- Body of a five-port air valve: 8 bar working, 15 bar proof. 3,000 a year.
- Datum: block centre; y runs along the bore toward the pedal, x across.
- Ports G1/4: on the left at y -35, 0 and 35; on the right at y ±17.5. Fittings need flat seats 20 mm across and have 8 mm studs.
- Seal cage, entered from the pedal end: 18.7 mm across, 91.3 long, with 0.3 mm end play. It carries O-rings 16 × 1.5 on 16.5 mm seats. The first ring's middle is at y -43.75, and the cage starts 2.55 mm behind it.
- A bush behind the cage has a collar 18.95 across and 10.85 long, flush with the end face at y 56.
- A spring seats at y -53; its chamber must breathe and clear an 11 mm spool.
- Pedal bracket on the end face: four M4 screws at x ±13.5, 6.5 mm above and below the axis.
- An M5 screw passes upright at (-17.5, -17.5).

Everything gathers round one straight bore, so I cut the block from 6061 bar, machine it from five sides and anodise it.

The bore is 19 mm: over a 16.5 mm seat that leaves 1.25 mm for a 1.5 mm cord, a 17% squeeze. It is 102.45 mm deep, which sets the cage's end play, and starts with a 30° lead-in for the rings. A 12 mm well runs on to the spring's seat, and a 2.5 mm vent lets that chamber breathe.

The five ports break into the bore, and sharp edges there would nick the O-rings, 0.25 mm proud of the bore all round, as the cage slides past. Each of these edges has a smooth 0.5 mm chamfer, twice what the rings stand proud. It ends over 2 mm from the middle of the nearest ring in its place.

The ports' threads are 16 mm deep and stop 1 mm short of the bore, which gives the 53 mm width. A height of 28 mm holds the 20 mm seats and leaves 4.5 mm above and below the bore: 1.5 × 19 / 9 = 3.2 MPa at proof pressure.

Three upright 6.5 mm holes lie midway between ports, 7.7 mm clear of their threads; one takes the M5 screw.

The model, in CadQuery:

```python
"""Valve block."""

import math
import cadquery as cq

BLOCK_W, BLOCK_L, BLOCK_H, BLOCK_EDGE = 53, 112, 28, 0.5
END = BLOCK_L / 2
PITCH = 17.5
INLET, EXHAUSTS, OUTLETS = 0, (-2 * PITCH, 2 * PITCH), (-PITCH, PITCH)  # P; R and S; A and B
SIDES = {-1: (EXHAUSTS[0], INLET, EXHAUSTS[1]), 1: OUTLETS}
MOUNT_X, MOUNT_D, VENT_D = 17.5, 6.5, 2.5  # the vent lets the spring's room breathe
MOUNTS = [(-MOUNT_X, -PITCH), (-MOUNT_X, PITCH), (MOUNT_X, 0)]
PORT_D = 13.16
PORT_DRILL = 11.8
PORT_THREAD = 16
PORT_EDGE = 0.5  # smooth chamfer where each port breaks into the bore
BORE_D, BORE_DRILL, UNREAMED, LEAD_IN = 19, 18.8, 0.7, 1.5  # H7; only the cage's static seals touch it, and the ports' edges in it are chamfered
WELL_D, FLOOR_DEPTH = 12, 109  # clear room for the spool's tail
TAPS = [(x, z) for x in (-13.5, 13.5) for z in (-6.5, 6.5)]  # M4
TAP_D, TAP_DRILL, TAP_THREAD, TAP_DEPTH = 4, 3.3, 10, 12.5
RINGS = [(k - 2.5) * PITCH for k in range(6)]
GROOVE_W = 2.5
CAGE_T = 1.3
CAGE_BACK = GROOVE_W / 2 + CAGE_T
END_PLAY = 0.15  # at each end of the cage: room for the acetal to grow when warm
BORE_DEPTH = END - RINGS[0] + CAGE_BACK + END_PLAY


def slope(degrees):
    return math.tan(math.radians(degrees))


def turned(points):
    """A solid of revolution about the y axis, from its (radius, y) points."""
    return cq.Workplane("XY").polyline(points).close().revolve(360, (0, 0, 0), (0, 1, 0))


block = (
    cq.Workplane("XY")
    .box(BLOCK_W, BLOCK_L, BLOCK_H)
    .edges("|Y")
    .fillet(BLOCK_EDGE)
    .faces(">Z")
    .workplane(origin=(0, 0, 0))
    .pushPoints(MOUNTS)
    .hole(MOUNT_D)
)

for side, ports in SIDES.items():
    face = cq.Workplane("YZ", origin=(side * BLOCK_W / 2, 0, 0)).pushPoints([(y, 0) for y in ports])
    block = block.cut(face.circle(PORT_D / 2).extrude(-side * PORT_THREAD))
    block = block.cut(face.circle(PORT_DRILL / 2).extrude(-side * BLOCK_W / 2, combine=False))

bore = turned(
    [
        (0, END),
        (BORE_D / 2 + LEAD_IN * slope(30), END),
        (BORE_D / 2, END - LEAD_IN),
        (BORE_D / 2, END - BORE_DEPTH + UNREAMED),
        (BORE_DRILL / 2, END - BORE_DEPTH + UNREAMED),
        (BORE_DRILL / 2, END - BORE_DEPTH),
        (WELL_D / 2, END - BORE_DEPTH),
        (WELL_D / 2, END - FLOOR_DEPTH),
        (VENT_D / 2, END - FLOOR_DEPTH),
        (VENT_D / 2, -END),
        (0, -END),
    ]
)
# Turned to bring the bore's seam underneath, clear of the ports.
block = block.cut(bore.rotate((0, 0, 0), (0, 1, 0), 90))

# The ports' edges in the bore, which the cage's O-rings slide past.
reach = (BORE_D / 2, EXHAUSTS[1] + PORT_DRILL / 2, PORT_DRILL / 2)
port_edges = cq.selectors.BoxSelector([-c for c in reach], reach)
block = block.edges(port_edges).chamfer(PORT_EDGE)

# A blind hole with the drill's point.
tap = turned(
    [
        (0, 0),
        (TAP_D / 2, 0),
        (TAP_D / 2, -TAP_THREAD),
        (TAP_DRILL / 2, -TAP_THREAD),
        (TAP_DRILL / 2, -TAP_DEPTH),
        (0, -TAP_DEPTH - TAP_DRILL / 2 / slope(140 / 2)),
    ]
)
for x, z in TAPS:
    block = block.cut(tap.translate((x, END, z)))

result = block
```
